At each end of a metal garden hose, this piece covers the joint between hose and brass coupler and pulls the two together. Its front face is the datum; distances run back along the hose.

- Coupler: male M20 x 1 thread, its end face at 12.6 mm.
- Steel clamping washer: 18.8 mm outside, 14.6 mm bore, rear face at 14.5 mm. It enters from the front, and this piece must centre it and bear on its rear face.
- Crimped steel shell behind the washer: 16.8 mm across at most, ending at 45 mm.
- Hose beyond the shell: 16 mm outside, flexible. The piece must slide along it before assembly, back it against side pulls and not cut into it in a bend.
- Tightened to 15 N m with a spanner; pull of 1,000 N.
- Outdoors, wet; low weight matters.
- 400,000 a year.

The washer sets the inside. A 17 mm bore clears the shell by 0.1 mm a side and leaves a step of 51 mm² under the washer. At 15 N m the thread clamps with about 3,750 N, so the step sees 74 MPa, which aluminium 6063-T6 carries at a third of steel's weight.

Hollow hexagon extrusion is sawn, turned from both ends and anodised against the weather. The hexagon, 25 mm across flats and 20 mm long, takes the spanner. Behind the thread, a 2 mm relief of 20.3 mm lets the tool run out, and a 19 mm seat, 1 mm deep, centres the washer.

The round skirt, 23 mm across, runs to 54 mm, which is 9 mm past the shell. There the bore first backs the hose with 0.5 mm of play a side, then opens over the last 6 mm to a 19 mm bell, which eases a bend. The bell's rim is rounded to a 1 mm radius: left bare, it would be a corner of about 99°, and with only 1.5 mm of play a side there, a hard bend could press the hose onto it. Two rounded rings stand 0.6 mm proud of the skirt.

The part in CadQuery (millimetres):

```python
"""Sleeve. Covers and backs the crimp; its step clamps the fixing washer against the coupler.

z = 0 is the front face, and the piece runs back along -z.
"""

from math import cos, radians, sqrt, tan
import cadquery as cq

REAR_D = 20
REAR_PITCH = 1
SLOPE = tan(radians(30))  # hexagon chamfers
EDGE = 0.4
SLEEVE_AF, SLEEVE_CORNERS, HEX_L, SKIRT_D, SKIRT_L = 25, 28.6, 20, 23, 34
RING_ZS, RING_R, RING_H = (-26.5, -42), 4, 0.6
SKIRT_BORE, STEP_Z, BELL_D, BELL_L = 17, -14.5, 19, 6  # the bore backs outer shell and sheath, and the bell eases the bend
BELL_R = 1  # rounds the bell's rim, so that no edge bears on the sheath
SEAT_D, SEAT_L, RUNOUT_D, RUNOUT_L = REAR_D - REAR_PITCH, 1, 20.3, 2  # seat of the fixing washer, and thread relief before it
SLEEVE_L, THREAD_END = HEX_L + SKIRT_L, STEP_Z + SEAT_L + RUNOUT_L


def revolved(points):
    """Round solid from the (diameter, z) points of its half section."""
    half = cq.Workplane("XZ").polyline([(d / 2, z) for d, z in points]).close()
    return half.revolve(360, (0, 0, 0), (0, 1, 0))


def chamfered(corners, z0, z1, d0, d1, slope0=SLOPE, slope1=SLOPE):
    """Outline of a hexagon band from z0 to z1, chamfered from the diameters d0 and d1."""
    return [(d0, z0), (corners, z0 + (corners - d0) / 2 * slope0), (corners, z1 - (corners - d1) / 2 * slope1), (d1, z1)]


seat_top = STEP_Z + SEAT_L
hexagon = revolved([(0, -HEX_L), *chamfered(SLEEVE_CORNERS, -HEX_L, 0, SLEEVE_AF, SLEEVE_AF), (0, 0)])
hexagon = hexagon.intersect(cq.Workplane("XY").polygon(6, SLEEVE_AF / cos(radians(30))).extrude(-HEX_L))

# each ring is a convex arc that runs into the skirt through two concave arcs of the same radius
skirt_r = SKIRT_D / 2
blend_r = skirt_r + RING_H / 2
blend_z = sqrt(RING_R**2 - (RING_R - RING_H / 2) ** 2)
skirt = cq.Workplane("XZ").moveTo(0, -HEX_L).lineTo(skirt_r, -HEX_L)
for z in RING_ZS:
    skirt = (
        skirt.lineTo(skirt_r, z + 2 * blend_z)
        .tangentArcPoint((blend_r, z + blend_z), relative=False)
        .threePointArc((skirt_r + RING_H, z), (blend_r, z - blend_z))
        .tangentArcPoint((skirt_r, z - 2 * blend_z), relative=False)
    )
skirt = (
    skirt.lineTo(skirt_r, EDGE - SLEEVE_L)
    .lineTo(skirt_r - EDGE, -SLEEVE_L)
    .lineTo(0, -SLEEVE_L)
    .close()
    .revolve(360, (0, 0, 0), (0, 1, 0))
)

bore = revolved([(0, 0), (REAR_D + 2 * EDGE, 0), (REAR_D, -EDGE), (REAR_D, THREAD_END), (RUNOUT_D, THREAD_END), (RUNOUT_D, seat_top),
                 (SEAT_D, seat_top), (SEAT_D, STEP_Z), (SKIRT_BORE, STEP_Z), (SKIRT_BORE, BELL_L - SLEEVE_L), (BELL_D, -SLEEVE_L),
                 (0, -SLEEVE_L)])

result = hexagon.union(skirt).cut(bore)
result = result.faces("<Z").edges(cq.selectors.RadiusNthSelector(0)).fillet(BELL_R)  # the inner edge of the rear face
```
